- A 25 kg battery slides into a sweeper from the left. This part holds its far end down and keeps it from sliding too far or sideways. The near end gets two screws.
- Datum: the middle of the battery's far end, on the top face of the 6 mm steel floor plate.
- The battery case is 196 mm wide and 108 mm high. A foot 144 mm wide and 3 mm thick reaches 22 mm beyond it along the plate. The foot's corners have a radius of 8 mm.
- On its way in, the case is guided by a window in each of two frame rails, with 2 mm of room at each side.
- The case may stop up to 2 mm short of this part. The plate ends 23 mm beyond the case, and may be slotted.
- The foot must find its place unseen, without tools at this end.
- Loads: 125 N upward over a bump, about 50 N sideways in braking.
- One per machine, 200 a year.

This end must need no tools, so the foot slides under a bridge instead. It is one flat piece of 6 mm steel on edge, 184 mm long and 18 mm high.

The opening under it is 148 mm wide and 3.5 mm high. That leaves the foot 2 mm at each side and 0.5 mm above, enough to enter unseen and too little to rattle far. The face of the bridge is also the end stop for the case.

Above the opening 14.5 mm of steel remains. With 125 N in the middle, the bending moment is 125 × 148 / 4 = 4.6 N m, about 22 MPa.

Two tabs, 12 mm wide and 5 mm deep, set it in slots of the floor plate, where it is welded. Laser cutting makes the whole shape in one step, so it needs neither folds nor holes.

The model, in OpenSCAD:

```openscad
// Battery stop. The battery's far foot slides under it.
//
// x runs across the battery and y up from the top of the floor plate.
// The origin is in the middle of the steel's thickness, 5 mm beyond the battery's far end.

$fn = 96;

TAB = 12;
FLOOR_T = 6;
SHEET = 3;
BATTERY_STOP = [172, 18, 6];
CORNER_R = 6;

length = BATTERY_STOP[0];
height = BATTERY_STOP[1];
thick = BATTERY_STOP[2];

// A quarter circle from +x to +y.
function corner(centre, r) =
    [for (a = [0 : 360 / $fn : 90]) centre + r * [cos(a), sin(a)]];

function both_sides(half) =
    concat(half, [for (i = [len(half) - 1 : -1 : 0]) [-half[i][0], half[i][1]]]);

half = concat(
    [
        [length / 2 - TAB, SHEET + 0.5],
        [length / 2 - TAB, 1 - FLOOR_T],
        [length / 2, 1 - FLOOR_T],
        [length / 2, 0],
        [length / 2 + thick, 0]
    ],
    corner([length / 2 + thick - CORNER_R, height - CORNER_R], CORNER_R)
);

linear_extrude(height = thick, center = true)
    polygon(both_sides(half));
```
